Background: a wash brush across the lane hangs on belts at both ends. A drum at each end of one cross shaft winds them, and a single motor turns the shaft at its right end. This part is the long middle piece of that shaft.

Requirements:
- It joins two turned journals whose collars, 48 mm in diameter, stand 3,702 mm apart. Each journal enters the part by 60 mm, is turned to suit it and is welded on.
- The bearings are 4.05 m apart.
- The middle of each drum is 120 mm inside its bearing. The belts pull almost level, with 1,020 N at each drum normally. If the right belts are slack, the left ones pull with up to 2,780 N.
- Normal torque through the part is 68 N m. If the right belts are slack, it is up to 185 N m.
- The left drum, with a coil radius of up to 66.5 mm, may lag the right one by no more than 2 mm of belt.
- It turns at 23 rpm, outdoors in spray.
- 150 a year.

Twist decides this part, not strength. A solid 30 mm shaft would twist 2.2° under 68 N m, which is 2.6 mm of belt, and would sag 23 mm under its own weight.

A tube of 48.3 × 3 mm in S235 matches the collars. It twists 0.8°, or 0.9 mm of belt, and sags about 5 mm. The belts' normal pull also bows it about 11 mm sideways. Neither does harm at 23 rpm. At 185 N m the shear stress is only 20 MPa. The left belts' pull then adds 70 MPa of bending, which makes some 80 MPa together, against a yield strength of 235 MPa. The normal pull bends the tube with only 27 MPa, but this reverses with each turn, so the journals' welds must go through the full 3 mm of the wall.

It is sawn to 3,702 mm. Once the journals are welded in, it is a closed vessel, and in the zinc bath trapped air and moisture could burst it. So it has a 12 mm hole through both walls 70 mm from each end, just past the journals' 60 mm. A single 8 mm vent at each end would be 4 mm too small for a tube of this size, and with both on the same side, a tube hung at a slant would keep air at its upper end or zinc at its lower one. At these holes the left belts' pull bends the tube with about 100 MPa instead of 70, or some 110 MPa together with the shear, which S235 still bears. The normal pull's 27 MPa grows about 3.5 times at the holes' edges, to some 95 MPa; in reversed bending S235 bears about 180 MPa. The tube is then galvanised with the journals, their seats masked. It hangs at a slant, with the holes above and below.

The part in CadQuery (millimetres):

```python
"""Hoist tube."""

import cadquery as cq

HOIST_VENT = 12  # for the zinc bath

GUIDE_X = 1905
HOIST_TUBE = {"d": 48.3, "wall": 3}
RIB, GROOVE = 6, 30
REEL_W = 3 * RIB + 2 * GROOVE
REEL_IN = GUIDE_X - REEL_W / 2
STUB_COLLAR, STUB_PLUG = 15, 60

stock = HOIST_TUBE
length = 2 * (REEL_IN - STUB_COLLAR)
vents = STUB_PLUG + 10

bar = (
    cq.Workplane("XY")
    .circle(stock["d"] / 2)
    .circle(stock["d"] / 2 - stock["wall"])
    .extrude(length)
)

# through both walls, so that air leaves above and zinc below
vent_holes = (
    cq.Workplane("YZ")
    .pushPoints([(0, vents), (0, length - vents)])
    .circle(HOIST_VENT / 2)
    .extrude(stock["d"], both=True)
)

result = bar.cut(vent_holes)
```
